A harness cable ends in a ball, which lies in the side window of a small steel receiver. We need what keeps the ball in, slack or taut, and lets a workshop free it by hand.

Heights from the receiver's foot: body 6.5 mm across up to a shoulder at 15 mm; window from 2.5 to 14 mm; then an M5 stem up to 20.5 mm, ending in a cone of 30° to the axis. A 1.6 mm cord leaves from its tip. The part may slide back along this cord, but mustn't get lost.

The whole thing lives in the bore of a wrist stud, 8.3 mm across, with a conical end against which your part comes to rest. In a pinch or a fist it is pulled right out of the stud, and it must slip back in by itself, off centre, thousands of times. The cable's 270 N goes through the receiver, not through this part. Sweat gets there.

The ball's pull bypasses the part, so it can be a thin tube. I turn it from 8 mm 6061-T6 bar: light, and anodised against sweat. In the 8.3 mm bore that leaves 0.15 mm all round, and a 6.6 mm hole over the 6.5 mm body leaves a 0.7 mm wall.

It runs from 2.5 to 20.5 mm, so it shuts the whole window and leaves the receiver's foot out to be held while the sleeve is turned. The top 5.5 mm is tapped M5 for the stem, and the step below seats on the shoulder at 15 mm. Unscrewed, it slides up the cord and stays threaded on it. Hand tightness alone doesn't hold that thread: thousands of knocks against the bore's end can work it loose, and then the window opens and the ball comes out. So the M5 thread gets a drop of low-strength threadlocker at every closing, with its activator, as anodising slows the cure; hand tools still undo it, with soft-jawed pliers on the threaded end, where the wall is 1.5 mm.

The nose matters most. It tapers by 1.2 mm on the radius at 30° from the axis, the stem's own angle, so the two lead back into the bore almost as one cone. The same nose comes to rest in the bore's conical end.

The part in OpenSCAD (millimetres):

```openscad
// Receiver sleeve. It is screwed onto the receiver's stem, with low-strength threadlocker, until it seats on the shoulder.

$fn = 96;

receiver_l = 15;
receiver_foot = 2.5;
stem_d = 5;
stem_l = 5.5;
sleeve_d = 8;
sleeve_bore = 6.6;
sleeve_nose = 1.2;  // its nose rests in the drill's cone at the bore's end
taper_angle = 30;
taper_slope = 1 / tan(taper_angle);
sleeve_up = receiver_foot;  // the receiver's foot stands out of it, to be held by
sleeve_top = receiver_l + stem_l;

r = sleeve_d / 2;

module sleeve() {
    rotate_extrude()
        polygon([
            [sleeve_bore / 2, sleeve_up],
            [r, sleeve_up],
            [r, sleeve_top - sleeve_nose * taper_slope],
            [r - sleeve_nose, sleeve_top],
            [stem_d / 2, sleeve_top],
            [stem_d / 2, receiver_l],
            [sleeve_bore / 2, receiver_l]
        ]);
}

sleeve();
```
